A handle swings the bail to carry a switch's snap spring over centre. Sizes are in mm from its axis as (y, z), z toward the cover. Left and right are as seen along y.
- It swings 32° each side of upright, toward +y for ON.
- Two 10 mm journals are free from 80.4 to 85.5 either side of the middle.
- The handle's fork, 3 mm sheet, has a 23 mm slot open from z 15.5 to 35.5. It turns 30° each way, moving 17.3.
- Left: the spring's pin has an 8 mm spigot at (-62.9, -3.3), bail upright. The spring pushes 265 N, 67 from the middle.
- Left: a 6 mm contact rod moves from (25, 5) OFF to (25, -5) ON. Closing, the bail pushes it the first 2.5 before the spring throws it; opening, only if it lags.
- Right: a 5 mm interlock pin at (21, 8.5) must block closing against a 50 N push. Withdrawn, it stands at (30, 9.9).
- Greased; 1,500 a year.

Fork, spring, rod and interlock all act about one axis but far apart across the box. A U-shaped frame joins them in one piece: 3 mm S355, laser-cut, bent twice, and zinc-plated after the spring's pin is welded in.

- **Web:** 18 mm wide, with its outer face 33 mm out. Tilted 32° it takes up 16.9 mm; the fork, turned 30°, leaves 18.4. Upright, it clears the slot's roof by 2.5 mm.
- **Tail:** it carries the spring's pin. The spring acts 15.5 mm inside the arm, so beside the pin's hole the 26 mm wide tail sees at most 265 x 15.5 / 26.9 mm³ = 153 MPa.
- **Jaw:** its wedge-shaped opening gives the rod about 42° of free swing. On closing, one flank then pushes the rod until the spring throws it; on opening, the other pushes a rod that lags.
- **Spur:** at OFF it lies 0.8 mm over the interlock pin, which takes 50 x 33 / 21 = 79 N. Its 28 mm radius clears the withdrawn pin by 1 mm.
- **Pivots:** 10.3 mm holes.

The model, in CadQuery:

```python
"""Bail."""

from math import atan2, cos, degrees, radians, sin
import cadquery as cq

BOX_W = 180
BOX_H = 168
SHEET = 1.5
THICK = 3
PLAY = 0.3
FLOOR = 60  # height of the box's underside
TOP = FLOOR + BOX_H
WALL_X = BOX_W / 2 - SHEET
STUD_L = 12
HEAD_Y, CRANK_Z = 229.5, FLOOR + 117
BAIL_X, BAIL_Y, BAIL_SWING, WEB_R, WEB_W, ANCHOR_R, ANCHOR_ANGLE = 81, HEAD_Y - 25, 32, 33, 18, 63, 183
SWING = 14.5
ROD_R = 20
ROD_Z = CRANK_Z + ROD_R * sin(radians(SWING))
ROD_D = 6
POST_D = 10
POST_HOLE = POST_D + PLAY
PIVOT_D = 8
LEVER_Z = TOP - STUD_L - THICK / 2
LEVER_LEG = 29
BLOCK_D = 5
SPUR_R = 28


def polar(r, angle):
    return r * cos(radians(angle)), r * sin(radians(angle))


def bow(x, top, r):
    """A block with rounded upper edges, open-ended below the arms."""
    return (
        cq.Workplane("XZ")
        .moveTo(-x, -40)
        .lineTo(-x, top)
        .lineTo(x, top)
        .lineTo(x, -40)
        .close()
        .extrude(2 * ANCHOR_R, both=True)
        .edges("|Y and >Z")
        .fillet(r)
    )


def patch(way, x0, y0, x1, y1, r=0, rotation=0):
    """A rectangle between two corners, extruded to the wall on one side."""
    block = (
        cq.Workplane("YZ")
        .transformed(rotate=(0, 0, rotation))
        .center((x0 + x1) / 2, (y0 + y1) / 2)
        .rect(abs(x1 - x0), abs(y1 - y0))
        .extrude(way * WALL_X)
    )
    return block.edges("|X").fillet(r) if r else block


def gape(swing, d, near, far):
    """The wedge that a pin of diameter d sweeps, so many degrees to each side of the x axis."""
    corners = []
    for way, r in ((-1, near), (-1, far), (1, far), (1, near)):
        x, y = polar(r, way * swing)
        dx, dy = polar(way * d / 2, way * swing + 90)
        corners.append((x + dx, y + dy))
    return cq.Workplane("YZ").polyline(corners).close().extrude(-WALL_X)


w = WEB_W / 2
free = BAIL_SWING - degrees(atan2(ROD_Z - CRANK_Z, HEAD_Y - BAIL_Y))
spur = LEVER_Z - LEVER_LEG + BLOCK_D / 2 + 0.8 - CRANK_Z

left = (
    patch(-1, -w, -12, w, 2 * WEB_R, 6)
    .union(patch(-1, -w, -13, ANCHOR_R + 10, 13, 9, rotation=ANCHOR_ANGLE))
    .union(gape(free, ROD_D + 16, 6, 34))  # a jaw that overtakes the cross rod, so that the handle can't rest at OFF on welded contacts
    .cut(gape(free, ROD_D + 0.5, 20, 40))
    .cut(
        cq.Workplane("YZ")
        .moveTo(*polar(ANCHOR_R, ANCHOR_ANGLE))
        .circle((PIVOT_D + 0.1) / 2)
        .extrude(-WALL_X)
    )
)

right = (
    cq.Workplane("YZ")
    .circle(SPUR_R)  # a spur that meets the interlock's pin
    .extrude(WALL_X)
    .intersect(patch(1, 0, spur, SPUR_R, SPUR_R, rotation=-BAIL_SWING))
    .union(patch(1, -w, -12, w, 2 * WEB_R, 6))
    .union(patch(1, 0, 0, 16, 20))
)

bail = (
    bow(BAIL_X + THICK, WEB_R, 2 * THICK)
    .cut(bow(BAIL_X, WEB_R - THICK, THICK))
    .intersect(left.union(right))
    .cut(cq.Workplane("YZ").circle(POST_HOLE / 2).extrude(WALL_X, both=True))
)

result = bail
```
